Carries the motor of a spur-geared screw drive in a walking exoskeleton, and closes the gear case under it. Datum: screw axis at x = y = 0, top of the gear case at z = 0.

Requirements:
- Motor axis at x = 20, square to the case; tooth load 58 N at peak.
- Motor: 141 g, 43 mm across, 16 mm pilot 1.5 high, three M3 threads 5 mm deep on a 22 mm circle, shaft 15 mm long. Its plug must be able to face 60°, 120° or 240° from the x axis, by joint and leg.
- Pinion: teeth from z = −3.5 to −9.5 on the motor's shaft; its 9 mm hub rises to z = 2.
- Gear case: M3 screws come up at (−20.5, 0) and (24, ±16) and reach z = 3.5. For 3 mm dowels it has a hole at (17.5, 17) and a slot 5 mm deep at (17.5, −17).
- 40 a year, indoors.

Thickness settles most of this part. At 4 mm the case's screws find 3.5 mm of thread, and the 15 mm shaft still reaches 11 mm below the plate, past the end of the pinion's teeth.

It is milled from 7075 plate. The motor's seat and both dowel holes are sized in one set-up, since together they place the pinion. The seat is 16 mm across and 1.6 deep, which leaves 0.1 mm under the motor's pilot. A seat 1.5 deep would leave nothing: the pilot could touch bottom before the motor's face does, and the motor then need not stand square. Inside it a 12 mm hole clears the pinion's hub. The dowel holes are 2.98 mm, so the dowels stay in this plate when the case is opened.

Six clearance holes on the 22 mm circle, where the motor needs three, let it be turned in steps of 60°, so its plug can face all three ways. A pocket 21 mm across and 2.5 deep over the wheel takes out weight, and leaves 1.5 mm of metal as a lid.

The part in FreeCAD (millimetres):

```python
"""Motor plate. The top of the gear case, z = 0 in the brief, lies at z = 34.5 here."""

import math
import FreeCAD as App
import Part
from FreeCAD import Vector

SMALL_DOWEL_TIGHT = 2.98
CLEAR = {2.5: 2.9, 3: 3.4, 4: 4.5, 5: 5.5, 6: 6.6}
MOTOR_PILOT, MOTOR_PILOT_HEIGHT, MOTOR_CIRCLE = 16, 1.5, 22
MODULE = 0.5
PINION_TEETH = 20
WHEEL_TEETH = 60
GEAR_CENTRES = MODULE * (PINION_TEETH + WHEEL_TEETH) / 2
CASE_TOP = 34.5
DRIVE_MOTOR_AT = 38.5
CASE_SCREWS = [(-20.5, 0), (24, 16), (24, -16)]
PLATE_POCKET = (21, -5, 2.5)  # diameter, place and depth of the lightening pocket over the wheel
CASE_DOWELS = [(17.5, 17), (17.5, -17)]


def polar(radius, angle):
    return radius * math.cos(math.radians(angle)), radius * math.sin(math.radians(angle))


def circle_of(diameter, count, start=0):
    """The points of a bolt circle."""
    return [polar(diameter / 2, start + 360 * k / count) for k in range(count)]


def belt(*circles):
    """The face inside a belt laid counterclockwise round circles (u, v, radius)."""
    normals = []
    for (u0, v0, r0), (u1, v1, r1) in zip(circles, circles[1:] + circles[:1]):
        normals.append(math.atan2(v1 - v0, u1 - u0) - math.acos((r0 - r1) / math.hypot(u1 - u0, v1 - v0)))
    arcs = []
    for (u, v, r), first, last in zip(circles, normals[-1:] + normals[:-1], normals):
        sweep = (last - first) % math.tau
        arcs.append([Vector(u + r * math.cos(first + sweep * t), v + r * math.sin(first + sweep * t), 0) for t in (0, 0.5, 1)])
    edges = []
    for arc, following in zip(arcs, arcs[1:] + arcs[:1]):
        edges.append(Part.Arc(*arc).toShape())
        edges.append(Part.LineSegment(arc[-1], following[0]).toShape())
    return Part.Face(Part.Wire(edges))


def case_outline():
    return belt((0, 0, 18.5), (CASE_SCREWS[2][0], CASE_SCREWS[2][1], 4), (GEAR_CENTRES + 6, 0, 12), (CASE_SCREWS[1][0], CASE_SCREWS[1][1], 4), (0, 0, 18.5), (*CASE_SCREWS[0], 4))


def hole(diameter, depth, x, y):
    """A cylinder to cut upwards from the underside of the plate."""
    return Part.makeCylinder(diameter / 2, depth, Vector(x, y, CASE_TOP))


thick = DRIVE_MOTOR_AT - CASE_TOP
part = case_outline().translated(Vector(0, 0, CASE_TOP)).extrude(Vector(0, 0, thick))

# the motor seats on its face, not on its pilot
lead = 0.3
pilot_depth = MOTOR_PILOT_HEIGHT + 0.1
holes = [
    Part.makeCylinder(MOTOR_PILOT / 2, pilot_depth, Vector(GEAR_CENTRES, 0, DRIVE_MOTOR_AT - pilot_depth)),
    Part.makeCone(MOTOR_PILOT / 2, MOTOR_PILOT / 2 + lead, lead, Vector(GEAR_CENTRES, 0, DRIVE_MOTOR_AT - lead)),
    hole(12, thick, GEAR_CENTRES, 0),
]
holes.append(hole(PLATE_POCKET[0], PLATE_POCKET[2], PLATE_POCKET[1], 0))
for x, y in circle_of(MOTOR_CIRCLE, 6):
    holes.append(hole(CLEAR[3], thick, GEAR_CENTRES + x, y))
for x, y in CASE_SCREWS:
    holes.append(hole(3, thick, x, y))
for x, y in CASE_DOWELS:
    holes.append(hole(SMALL_DOWEL_TIGHT, thick, x, y))
for tool in holes:
    part = part.cut(tool)

result = part.removeSplitter()
Part.show(result)
```
